- Runs inside a hollow arm and carries a nozzle head that hangs beside it.
- Datum: middle of the arm (x), nozzle's line (y, to the rear), plane of the guide rods (z).
- Rods: two, 4 mm, hardened, at x = ±10 mm; dry.
- Travel: 2 mm rearward, 82 mm forward. Buffers on the left rod stand at y = 27 and −88 mm.
- Hollow: 28 mm wide, from z = −3.8 to 13.2 mm.
- Belt: 6 mm wide, 2 mm pitch, middle at z = 6.7 mm. Both ends are fixed here at x = −6 mm; the other run passes freely at x = +6 mm. Pull up to 34 N.
- Head: key 8 mm wide and 14 mm long, middle at y = 1.5 mm, top at z = −2.4 mm; two M3 screws from below, 7 mm apart.
- Load: 2.5 N at x = 32 mm.
- Home sensor: 3.2 mm gap at x = 0, open from y = 29 mm rearward.
- 300 a year.

Two full bores would bind on rods that are never quite parallel. So only the left rod gets one, 31 mm long and 4.04 mm wide. The right rod runs in a lug 10 mm long, whose slot has 0.5 mm of sideways freedom and only stops the roll. There the head's load gives 2.5 × 42 / 20 = 5.3 N.

Acetal runs dry on hardened steel and mills cleanly. Both rod ways are cut in one holding, so that they agree in height.

The belt's ends are pressed from above into a 0.8 mm slit with tooth pockets, four teeth an end: 34 / 4 = 8.5 N a tooth. On the other side the body is cut down, with a channel under the free run.

Below, a groove 8.1 mm wide and 1 mm deep locates the head's key, and two 4 mm holes take brass M3 inserts, since the head comes off for service. A 2 mm vane at the rear enters the sensor's gap.

CAD program (CadQuery, mm):

```python
"""Slider, as it stands at home. The origin is the middle of the arm's width, on its underside, at the housing's front panel: the brief's datum lies at y = -26, z = 5.8 here."""

from math import radians, tan
import cadquery as cq

LEAD_IN = 0.3
FIRST_ROW = 26
BELT_PITCH = 2
BELT_W = 6
BELT_BACK = 0.63
PULLEY_R = 6.11
HUB_L = 7.5
RIM_L = 7
Y_GAUGE, DECK_T = 1.5, 3  # each pulley is locked on the plain shaft while its hub rests on a forked gauge of this thickness, laid on the motor's bracket or deck
Y_HUB = DECK_T + Y_GAUGE
Y_BELT_OFF = Y_HUB + HUB_L + RIM_L / 2
SLIT_W, POCKET_D = 0.8, 1.3
SLIT_R, POCKET_R = PULLEY_R + BELT_BACK / 2, PULLEY_R - 0.2
SENSOR_H = 11
ARM_W = 32
ARM_H = 21
ARM_WALL = 2
Y_PULLEY = 71
Y_ROD_D = 4
Y_ROD_X = 10
Y_ROD_Z = 5.8
SLIDER_FRONT = -32
SLIDER_REAR = -1
SLIDER_BORE = Y_ROD_D + 0.04
LUG_L = 10
LUG_FLOAT = 0.5
ROOT_FRONT = 14
SHELF_Z = 9
CHANNEL_W = 3
Y_BELT_Z = Y_BELT_OFF - DECK_T
CHANNEL_Z = Y_BELT_Z - BELT_W / 2 - 1.5  # the belt clears the channels' floors by 1 when it rides on the lower flanges
KEY_Y, TONGUE_KEY, KEY_DEPTH, HEAD_SCREW_GAP, INSERT_D, INSERT_L = 1.5, (14, 8), 1, 7, 4, 5


def slab(x, y, z):
    """A block between two values on each axis."""
    return cq.Workplane("XY", origin=(x[0], y[0], z[0])).box(x[1] - x[0], y[1] - y[0], z[1] - z[0], centered=False)


def about(half, middle=0):
    return middle - half, middle + half


def belt_teeth(pulley, lo, hi):
    """Where the teeth of a straight run lie between lo and hi, but for the gap between the belt's two ends."""
    spots = [pulley + k * BELT_PITCH for k in range(-200, 200) if lo + 1.5 <= pulley + k * BELT_PITCH <= hi - 1.5]
    return spots[:4] + spots[-4:]


ROOM_X, ROOM_Z = ARM_W / 2 - ARM_WALL, (ARM_WALL, ARM_H - ARM_WALL)
KEY_MIDDLE = KEY_Y - FIRST_ROW
Y_RODS = about(Y_ROD_X)
CHANNELS = about(PULLEY_R - 0.1)
SLIDER_X, SLIDER_Z = ROOM_X - 0.4, (ROOM_Z[0] + 0.4, 17)
SLIDER_TEETH = belt_teeth(Y_PULLEY, SLIDER_FRONT, SLIDER_REAR)
SLIT_FLOOR, KEY_FLOOR = Y_BELT_Z - BELT_W / 2 - 0.2, SLIDER_Z[0] + KEY_DEPTH
HEAD_SCREWS = about(HEAD_SCREW_GAP / 2, KEY_MIDDLE)

side, lug = CHANNELS[1] + CHANNEL_W / 2 - 0.3, SLIDER_FRONT + LUG_L
plan = [(-SLIDER_X, SLIDER_FRONT), (SLIDER_X, SLIDER_FRONT), (SLIDER_X, lug), (side, lug), (side, SLIDER_REAR), (-SLIDER_X, SLIDER_REAR)]
length = (SLIDER_FRONT, SLIDER_REAR)

slider = (
    cq.Workplane("XY", origin=(0, 0, SLIDER_Z[0]))
    .polyline(plan)
    .close()
    .extrude(SLIDER_Z[1] - SLIDER_Z[0])
    .cut(slab((CHANNELS[1] - CHANNEL_W / 2, SLIDER_X), length, (SHELF_Z, ARM_H)))
    .cut(slab(about(CHANNEL_W / 2, CHANNELS[1]), length, (CHANNEL_Z, SHELF_Z)))  # under the belt's free run
    .union(slab(about(1), (SLIDER_REAR, ROOT_FRONT - SENSOR_H + 3), (SLIDER_Z[0], SHELF_Z)))  # vane for the home sensor
    .cut(slab(about(SLIT_W / 2, -SLIT_R), length, (SLIT_FLOOR, ARM_H)))
)

# pockets for the belt's teeth
slider = (
    slider.copyWorkplane(cq.Workplane("XY", origin=(0, 0, SLIDER_Z[1])))
    .pushPoints([(-POCKET_R, y) for y in SLIDER_TEETH])
    .hole(POCKET_D, SLIDER_Z[1] - SLIT_FLOOR)
)

# bore for one rod, with a lead-in
slider = (
    slider.copyWorkplane(cq.Workplane("XZ", origin=(0, SLIDER_FRONT, 0)))
    .pushPoints([(Y_RODS[0], Y_ROD_Z)])
    .cskHole(SLIDER_BORE, SLIDER_BORE + 2 * LEAD_IN, 90)
)

# slot in the lug for the other rod
slot = (
    cq.Workplane("XZ", origin=(Y_RODS[1], SLIDER_FRONT, Y_ROD_Z))
    .slot2D(LUG_FLOAT + SLIDER_BORE, SLIDER_BORE)
    .extrude(-LUG_L)
)

# groove that locates the head's key
groove = (
    cq.Workplane("XY", origin=(0, KEY_MIDDLE - TONGUE_KEY[0] / 2, SLIDER_Z[0]))
    .slot2D(2 * TONGUE_KEY[0] + 0.1, TONGUE_KEY[1] + 0.1, 90)
    .extrude(KEY_DEPTH)
)
slider = slider.cut(slot).cut(groove)

# drilled holes for the head screws' inserts
depth = INSERT_L + 1.5
tip = depth + INSERT_D / 2 / tan(radians(59))
for y in HEAD_SCREWS:
    drill = (
        cq.Workplane("XZ", origin=(0, y, KEY_FLOOR))
        .polyline([(0, 0), (INSERT_D / 2, 0), (INSERT_D / 2, depth), (0, tip)])
        .close()
        .revolve(360, (0, 0, 0), (0, 1, 0))
    )
    slider = slider.cut(drill)

result = slider
```
